- Carries a robot's swinging tool housing and encloses its bevel drives in oil.
- Datum: where roll axis (x, positive backwards) and swing axis (y) cross.
- Back: reducer output at x 325, ten M8 on a 74 mm circle, 56 mm spigot. Fixed screw heads stand at x 320, beyond radius 81.
- Near side: swing reducer's output face at y −92; outside cap with 70 mm pilot, nine M8.
- Far side, y 66: 62 mm bearing cartridges at x 0, 163 and 253, under a belt cover with two tension rollers on M5 screws; an M12 gauge for the swing's zero, 69 mm above the swing axis.
- Pinions along x run in 47 mm bearings.
- Near-side access: 66 mm cap at x 253.
- Between: barrel of radius 78, y −90 to 46, with a 140 mm nose, full round from x −86 to −122, swinging ±119°.
- Loads: 60 kg, 0.46 m ahead; 750 Nm peak roll; 190 J into a buffer at either end.
- Spatter; 400 a year.

A hollow body with two cheeks and a closed gear room is a casting: A356, sand cast with cores for the gap, the gear room and a dry hollow. Both swing bores and the reducer's face are finished in one set-up, so the two bearings line up.

The gap runs from y −95 to 49, which clears the barrel by 5 and 3 mm. The cheeks are 20 and 17 mm thick. The throat's flanks slant by 29°, because the nose lies along them at ±119°; a buffer on each flank is therefore met squarely.

The pockets that let the nose into the far cheek are sized for a crash. They follow the nose with at least 1 mm to spare up to 125°, where the buffer has given all the 9 mm in which it takes 240 J; at a steady force the 190 J need 190 × 9 / 240 = 7.1 mm. In pockets cut for 121° the nose would strike the walls at about 123°, when the buffer has given some 6 mm. That is 240 × 6 / 9 = 160 J of the 190 J, and the castings would take the rest.

The pockets reach 7 mm under the edge of the belt cover, whose wall is 5 mm thick. Its designer is asked for a 4 mm chamfer on the outer edge beside them and 5 mm more wall on the inside, which leaves 3 mm to seal on. Without the chamfer the nose still strikes the cover's edge just before 123°.

An 8 mm partition keeps the oil round the gears, and the space on the near side stays dry. A plug above and one below serve filling and draining.

The body ends at x 316, short of the fixed screw heads, and only a 156 mm neck goes on to the reducer. Ten M8 screws at about 25 kN hold 10 × 25 × 0.15 × 0.037 = 1.4 kNm by friction.

CAD program (CadQuery, mm):

```python
"""Wrist fork."""

import math
import cadquery as cq

PITCH = {3: 0.5, 4: 0.7, 5: 0.8, 6: 1, 8: 1.25, 10: 1.5, 12: 1.75, 16: 2, 23: 1, 28: 1.5}
TAP_DRILL = {3: 2.5, 4: 3.3, 5: 4.2, 6: 5, 8: 6.8, 10: 8.5, 12: 10.2, 16: 14}
CLEAR = {3: 3.4, 4: 4.5, 5: 5.5, 6: 6.6, 8: 9, 10: 11, 12: 13.5, 16: 17.5, 20: 22}
STOCK = 3  # left on cast faces that are machined
EASY = 0.01
X, Y, Z = cq.Vector(1, 0, 0), cq.Vector(0, 1, 0), cq.Vector(0, 0, 1)


def facing(out, x=0, y=0, z=0, along=None):
    """A face through (x, y, z) that looks along out."""
    return cq.Plane((x, y, z), along or (Z if abs(out.x) > 0.99 else X), out)


def polar(r, degrees):
    return r * math.cos(math.radians(degrees)), r * math.sin(math.radians(degrees))


def ring(d, count, start=0):
    return [polar(d / 2, start + 360 * k / count) for k in range(count)]


def grid(xs, ys):
    return [(x, y) for x in xs for y in ys]


def side(r, degrees, y=0):
    """A point of the side view, by its angle from +x toward +z."""
    return cq.Vector(polar(r, degrees)[0], y, polar(r, degrees)[1])


A4_GEAR_OUT = 71
A5_GEAR_OUT, A5_GEAR_HUB = 48, 112
A4_CASE_X = 396
A5_CASE_Y = -44
A5_LIMIT = 119
A5_BUFFER_LENGTH, A5_BUFFER_SCREW = 18, 5
GAUGE_THREAD = 12

SEAM_X = A4_CASE_X - A4_GEAR_OUT
FORK_NEAR, FORK_FAR, FORK_GAP = -115, 66, (-95, 49)
A5_CROSS_X, A6_CROSS_X = 253, 163  # the two cross shafts
FORK_OUTLINE, FORK_WAIST = ((0, 0, 81), (A5_CROSS_X, 0, 63)), (127, 340, 3.5)  # the waist's x, radius and depth in the near side
NECK_D, NECK_X = 156, 104
THROAT_SLANT = 29  # the throat's two flanks lie along the swing housing's nose at the ends of A5
THROAT_ROOT, THROAT_MIDDLE, THROAT_LIP = (side(70 + A5_BUFFER_LENGTH, -THROAT_SLANT) + side(along, 90 - THROAT_SLANT) for along in (64, 107, 164))
THROAT = ((-100, -THROAT_LIP.z), (THROAT_LIP.x, -THROAT_LIP.z), (THROAT_ROOT.x, -THROAT_ROOT.z), (THROAT_ROOT.x, THROAT_ROOT.z), (THROAT_LIP.x, THROAT_LIP.z), (-100, THROAT_LIP.z))
FORK_ROOM = ((153, -14, 24), (174, -37, 20), (A5_CROSS_X, 0, 50), (174, 37, 20), (153, 14, 24))
NECK_ROOM = (64, 156, 276, 12)  # its radius, the x where it starts and ends, and the rounding of its edges
FORK_PARTITION = (-39, -31)  # it keeps the oil round the gears; the hollow on its near side is dry
BEARING_NEAR = 32
CARTRIDGE_D, CARTRIDGE_CIRCLE = 62, 72
SHIM = 0.3
CIRCLIP_D, CIRCLIP_WIDTH = 49.5, 1.85  # groove for DIN 472 47
FORK_BACK = facing(X, SEAM_X)
PINION_RING_Z = 62.8
FORK_MOUTH_DEPTH = SEAM_X - A5_CROSS_X - PINION_RING_Z + SHIM
CENTRE_BEARINGS_END = 56
FORK_SIDE = facing(Y, y=FORK_FAR)
CROSS_SEATS = [(facing(Y, x, FORK_FAR), depth) for x, depth in ((A5_CROSS_X, 37), (A6_CROSS_X, 37), (0, 19))]
BELT_COVER_TAPS = [(-50, 0), *grid((15, 150), (-48, 48)), *grid((285,), (-39, 39))]
ROLLER_THROW = 4
ROLLER_SPOTS = ((82, -25.2), (210, -26.9))  # at half throw each roller takes up 4 mm of its belt, and from end to end 2.4 to 6
TENSIONER_TAPS = [(x - ROLLER_THROW, y) for x, y in ROLLER_SPOTS]
A5_GAUGE_R = 69
CHEEK_FACE = facing(Y, y=A5_CASE_Y - A5_GEAR_OUT)
HUB_CAP_D, HUB_CAP_SEAT = 114, 6
CHEEK_BORE = 70  # wide enough for the cutter that faces the reducer's seat from behind
HUB_CAP_SECTORS = (60, 180, 300)
HUB_CAP_BOLTS = [polar(r, a + turn) for a in HUB_CAP_SECTORS for r, turn in ((44, -24), (44, 0), (44, 24))]
CAP_PILOT = facing(-Y, y=FORK_NEAR + HUB_CAP_SEAT)
GEAR_CAP_FACE = facing(-Y, A5_CROSS_X, FORK_NEAR - 1)
GEAR_CAP_D, GEAR_CAP_DEPTH = 66, 16


def block(xs, ys, zs):
    return cq.Workplane(origin=(xs[0], ys[0], zs[0])).box(xs[1] - xs[0], ys[1] - ys[0], zs[1] - zs[0], centered=False)


def spun(points, face):
    """The solid that an outline of (radius, height) sweeps about a face's normal."""
    section = cq.Plane(face.origin, face.xDir, -face.yDir)
    return cq.Workplane(section).polyline(points).close().revolve(360, (0, 0, 0), (0, 1, 0))


def hull(circles, face):
    """The outline on a face that runs anticlockwise round circles (x, y, r)."""
    turns = [
        math.degrees(math.atan2(by - ay, bx - ax) - math.acos((ra - rb) / math.hypot(bx - ax, by - ay)))
        for (ax, ay, ra), (bx, by, rb) in zip(circles, circles[1:] + circles[:1])
    ]
    path = cq.Workplane(face)
    for k, (x, y, r) in enumerate(circles):
        start, sweep = turns[k - 1], (turns[k] - turns[k - 1]) % 360
        spokes = [polar(r, start + sweep * f) for f in (0, 0.5, 1)]
        first, middle, last = [(x + dx, y + dy) for dx, dy in spokes]
        path = path.lineTo(*first) if k else path.moveTo(*first)
        path = path.threePointArc(middle, last)
    return path.close()


def cushion(circles, near, far, edges, draft=1.0):
    """A drafted body along y with the symmetric side outline of hull, widest at y = 0, its near and far edges rounded."""
    near_half = hull(circles, facing(-Y)).extrude(-near, taper=draft).faces("<Y").edges().fillet(edges[0])
    far_half = hull(circles, facing(Y)).extrude(far, taper=draft).faces(">Y").edges().fillet(edges[1])
    return near_half.union(far_half)


def boss(face, d, depth, stock=0, draft=4):
    """A drafted round boss under a face."""
    return spun(((0, stock), (d / 2, stock), (d / 2 + (depth + stock) * math.tan(math.radians(draft)), -depth), (0, -depth)), face)


def drilled(d, start, end):
    """The half section of a drilled hole from one depth to another, with the drill's point."""
    return [(d / 2, -start), (d / 2, -end), (0, -end - d / 2 * math.tan(math.radians(20)))]


def pad(face, d, stock=6):
    """The metal over a round machined face."""
    return cq.Workplane(face).circle(d / 2).extrude(stock)


def seat(face, d, depth, lead=0.8):
    """A bore with its lead-in."""
    r = d / 2
    mouth = [(r + lead, 0), (r, -lead)] if lead else [(r, 0)]
    return spun([(0, 0), *mouth, (r, -depth), (0, -depth)], face)


def holes(face, at, d, depth):
    return cq.Workplane(face).pushPoints(at).circle(d / 2).extrude(-depth)


def taps(face, at, d, depth, length=None):
    """Threads with their tap drill's holes, which end at length if it is given."""
    deep = length or depth + 2 * PITCH[d]
    profile = [(0, 0), (d / 2, 0), (d / 2, -depth), *drilled(TAP_DRILL[d], depth, deep)]
    hole = spun(profile, cq.Plane.XY()).val()
    return cq.Workplane(face).pushPoints(at).eachpoint(lambda loc: hole.moved(loc), True)


def machine(body, *cutters):
    for cutter in cutters:
        body = body.cut(cutter, clean=False)
    return body


def fork_skin():
    x, radius, depth = FORK_WAIST
    neck = cq.Workplane(facing(X, NECK_X)).circle(NECK_D / 2).extrude(SEAM_X + STOCK - NECK_X)
    waist = cq.Workplane("XY", origin=(x, FORK_NEAR + depth - radius, 0)).circle(radius).extrude(100, both=True)
    return (
        cushion(FORK_OUTLINE, FORK_NEAR, FORK_FAR + STOCK, (22, 8))
        .union(neck)
        .cut(block((NECK_X, 400), (FORK_FAR + STOCK, 100), (-100, 100)))
        .union(boss(GEAR_CAP_FACE, 88, 20, STOCK))
        .cut(waist)
    )


def fork_prints():
    prints = [boss(face, CARTRIDGE_D - 2 * STOCK - 3, depth - 2, 40, draft=1) for face, depth in CROSS_SEATS[:2]]
    return [*prints, boss(GEAR_CAP_FACE, GEAR_CAP_D - 2 * STOCK - 3, GEAR_CAP_DEPTH + 2, 40, draft=1)]


def fork_rooms():
    """The gap between the cheeks, and the dry hollow and the gear room with the bridge for the middle bearing."""
    gap = cq.Workplane("XZ", origin=(0, FORK_GAP[1], 0)).polyline(THROAT).close().extrude(FORK_GAP[1] - FORK_GAP[0])
    gap = gap.cut(cq.Workplane(CHEEK_FACE).workplane(offset=-5).circle(A5_GEAR_HUB / 2).extrude(7))
    for s in (1, -1):
        nose = facing(side(1, 180 + s * (A5_LIMIT + 6)), along=Y)  # where it has crushed its buffer
        gap = gap.union(cq.Workplane(nose).workplane(offset=83).circle(70 + 1).extrude(128 - 83))  # the nose's radius and 1 mm to spare

    radius, start, end, rounding = NECK_ROOM
    room = cq.Workplane(facing(X, start)).circle(radius).extrude(end - start).edges("%CIRCLE").fillet(rounding)
    room = room.cut(block((0, SEAM_X), (36, 100), (-100, 100)))
    room = room.union(cushion(FORK_ROOM, FORK_NEAR + 14, 40, (14, 6)))
    for start, end, r in ((A6_CROSS_X + BEARING_NEAR - 5, A6_CROSS_X + 61, 33), (A5_CROSS_X + BEARING_NEAR - 5, SEAM_X, 47)):
        room = room.cut(cq.Workplane("YZ", origin=(start, 30, 0)).slot2D(60 + 2 * r, 2 * r).extrude(end - start))
    room = room.cut(block((0, SEAM_X), FORK_PARTITION, (-100, 100)))
    for core in fork_prints():
        room = room.union(core)
    return [gap, room]


fork = fork_skin()
for room in fork_rooms():
    fork = fork.cut(room)

# the back, with the bore for the bearings
fork = machine(
    fork,
    pad(FORK_BACK, NECK_D + 4),
    holes(FORK_BACK, [(0, 0)], 44, SEAM_X - A6_CROSS_X - BEARING_NEAR + 6),
    seat(FORK_BACK, 56, FORK_MOUTH_DEPTH),
    seat(facing(X, SEAM_X - FORK_MOUTH_DEPTH), 47 + EASY, SEAM_X - FORK_MOUTH_DEPTH - A6_CROSS_X - BEARING_NEAR + SHIM, 0.5),
    seat(facing(X, A6_CROSS_X + CENTRE_BEARINGS_END + SHIM + CIRCLIP_WIDTH), CIRCLIP_D, CIRCLIP_WIDTH, 0),
    taps(FORK_BACK, ring(74, 10), 8, 26),
)

# the far side, under the belt cover
fork = machine(
    fork,
    cq.Workplane(facing(Y, 124, FORK_FAR)).rect(414, 164).extrude(6),
    *[seat(face, CARTRIDGE_D, depth) for face, depth in CROSS_SEATS],
    *[taps(face, ring(CARTRIDGE_CIRCLE, 4), 5, 12) for face, depth in CROSS_SEATS],
    taps(FORK_SIDE, BELT_COVER_TAPS, 5, 12),
    taps(FORK_SIDE, TENSIONER_TAPS, 5, 12),
    taps(facing(Y, 0, FORK_FAR, A5_GAUGE_R), [(0, 0)], GAUGE_THREAD, FORK_FAR - FORK_GAP[1]),
)

# the near cheek and the gear cap's seat
fork = machine(
    fork,
    pad(CHEEK_FACE, A5_GEAR_HUB + 4, 4),
    seat(facing(-Y, y=FORK_NEAR), HUB_CAP_D + 3, HUB_CAP_SEAT),
    seat(CAP_PILOT, CHEEK_BORE, 21),
    holes(CAP_PILOT, HUB_CAP_BOLTS, CLEAR[8], 21),
    pad(GEAR_CAP_FACE, 94),
    seat(GEAR_CAP_FACE, GEAR_CAP_D, GEAR_CAP_DEPTH),
)

for s in (1, -1):
    flank = facing(side(1, 180 - s * THROAT_SLANT), THROAT_MIDDLE.x, 0, s * THROAT_MIDDLE.z, Y)
    fork = machine(
        fork,
        taps(flank, [(0, 0)], A5_BUFFER_SCREW, 10.5),  # the buffers meet the nose toward its front end
        taps(facing(Z * s, 240, 0, s * NECK_D / 2), [(0, 0)], 10, 18, 21),  # a plug's thread, drilled on into an oil room
    )

result = fork
```
